- Insulates the sheet-steel floor of a fan chamber, to keep cabinet moisture from condensing on it.
- Above: air at 23 °C and 45 % humidity, dew point 10.4 °C. Below: -10 °C. Take 0.1 m²K/W for each surface.
- Datum: x from the centre plane, y outdoors from the cabinet's indoor face, z up from the floor; mm.
- Fan plate: back face at y 59.5. Rear wall's lining: face at y 275.
- The fan module, some 15 kg, is drawn out forward over the floor. Its soles are at z 12 while it is screwed in; unscrewed, it stands and slides on them.
- Right: a hose grommet's rim reaches in to x 318.
- Left: cable glands at x/y -317/138 (29 across corners), -280/138 and -227/118 (24 each), and a cable post's foot over x -305 to -287, y 86 to 107.5.
- 2,000 a year.

Bare steel between these two airs settles midway, at (23 - 10) / 2 = 6.5 °C, and sweats. Foam of 10 mm, with an assumed conductivity of 0.037 W/mK, adds 0.27 m²K/W. Its surface then stays at 23 - 33 x 0.1 / 0.47 = 16 °C, above the dew point. Little more would fit: the fan module's soles are 2 above it. Unscrewed, the module sinks onto the pad and slides over it, so the foam must be a firm, closed-cell one. On its way back in, the module is lifted over the pad's front edge, which the soles would otherwise peel up.

The pad is 620 wide and runs from y 62 to 275, from just behind the fan plate to the rear wall's lining. On the right it ends 8 short of the hose grommet.

On the left, one rectangular notch, from the edge in to x -203 and from y 84 to 196, leaves the glands and the cable post free. A single notch is simpler to cut and to lay than a close hole round each fitting.

It is cut with a steel-rule die and self-adhesive. The strips of floor beside it and the floor in the notch stay bare. At 6.5 °C they still sweat, and need offcuts of the same foam, fitted round the glands, the post and the grommet.

CAD program (OpenSCAD, mm):

```openscad
// Deck lining.

$fn = 96;

Y_PARTITION = 285;
LINING = 10;
Y_FAN = 58;
BRIDGE_SPAN = 620;
LINING_NOTCH = [-203, 84, 196];  // the deck's lining is cut back to this x, between these y

eps = 0.01;

// A rectangle, even about the y axis.
module band(half, start, end) {
    translate([-half, start])
        square([2 * half, end - start]);
}

module lining() {
    linear_extrude(LINING)
        difference() {
            band(BRIDGE_SPAN / 2, Y_FAN + 4, Y_PARTITION - LINING);
            translate([-BRIDGE_SPAN / 2, 0])
                band(BRIDGE_SPAN / 2 + LINING_NOTCH[0], LINING_NOTCH[1], LINING_NOTCH[2]);
        }
}

lining();
```
